Design the moving end of a robot's thumb, 80 a year. It bends from -15 to 95 degrees and presses objects against fingers that are 19.6 mm wide.

The datum is its bending axis. A worm servo sits on that axis: its round head is 14 mm in diameter and 10 mm wide, and on one side a 2 mm stud stands out from it. The servo's hub turns a square steel key, 4 × 4 × 19 mm, centred on the axis; it gives 0.6 N m, and 1.2 N m at peak. The servo's body leads away from the tip, into a sleeve that begins 10.5 mm from the axis and stands out 10.5 mm toward the gripping side.

A rubber pad, 13 × 22 × 1.5 mm, is glued to the gripping side. The tip should end about 40 mm from the axis. People will shake this hand, so leave no sharp edges at the free end.

The servo's head sits in the middle of the joint, so the root is a fork with a cheek on each side. The slot runs from 5.3 mm on one side to 7.3 mm on the other; the extra width clears the stud. The cheeks are therefore 4.5 and 2.5 mm thick.

A 4.1 mm square hole through both takes the key, and glue fills the play. At 19.6 mm wide, the tip keeps the ends of the 19 mm key 0.3 mm below its sides.

The root is rounded to 17 mm about the axis. The gripping side is flat, so that the pad bonds all over. Glue the pad from 12 to 34 mm from the axis: at 95 degrees the sleeve's edge stands over the flat 11.4 mm from the axis, with a gap of only 1.0 mm, and would press into a pad that began nearer. The back slopes in towards the end, 38 mm from the axis, with rounded corners and 1 mm chamfers. At peak torque the end presses with 1.2 / 0.038 = 32 N.

A square hole across an open fork would need slides in a mould. Sintered PA12 makes it directly, tough enough for a hand, and it is then painted.

CAD program (CadQuery, mm):

```python
"""Thumb tip."""

import cadquery as cq

FINGER_W = 19.6
FINGER_T = 17
THUMB_TIP = 38
KEY = 4


def knuckle_fork(tip):
    """The root of the tip: it straddles the servo and its stud, and takes the square key."""
    x0, x1 = -5.3, 7.3
    z0, z1 = -9, 10
    servo = cq.Workplane("XY").box(x1 - x0, 20, z1 - z0).translate(((x0 + x1) / 2, 0, (z0 + z1) / 2))
    key = cq.Workplane("XY").box(2 * FINGER_W, KEY + 0.1, KEY + 0.1)
    return tip.cut(servo).cut(key)


def fingertip(length, root):
    r = FINGER_T / 2
    return (
        cq.Workplane("YZ")
        .workplane(offset=-FINGER_W / 2)
        .polyline([(-r, root), (r, root), (r, 22 - length), (0, -length), (-r, -length)])
        .close()
        .extrude(FINGER_W)
        .edges(cq.selectors.NearestToPointSelector((0, r, 22 - length)))
        .fillet(20)
        .edges(cq.selectors.NearestToPointSelector((0, 0, -length)))
        .fillet(5)
        .edges(cq.selectors.NearestToPointSelector((0, -r, -length)))
        .fillet(3)
        .faces("<X or >X")
        .edges("not >Z")
        .chamfer(1)
    )


knuckle = cq.Workplane("YZ").workplane(offset=-FINGER_W / 2).circle(FINGER_T / 2).extrude(FINGER_W)

result = knuckle_fork(fingertip(THUMB_TIP, 0).union(knuckle))
```
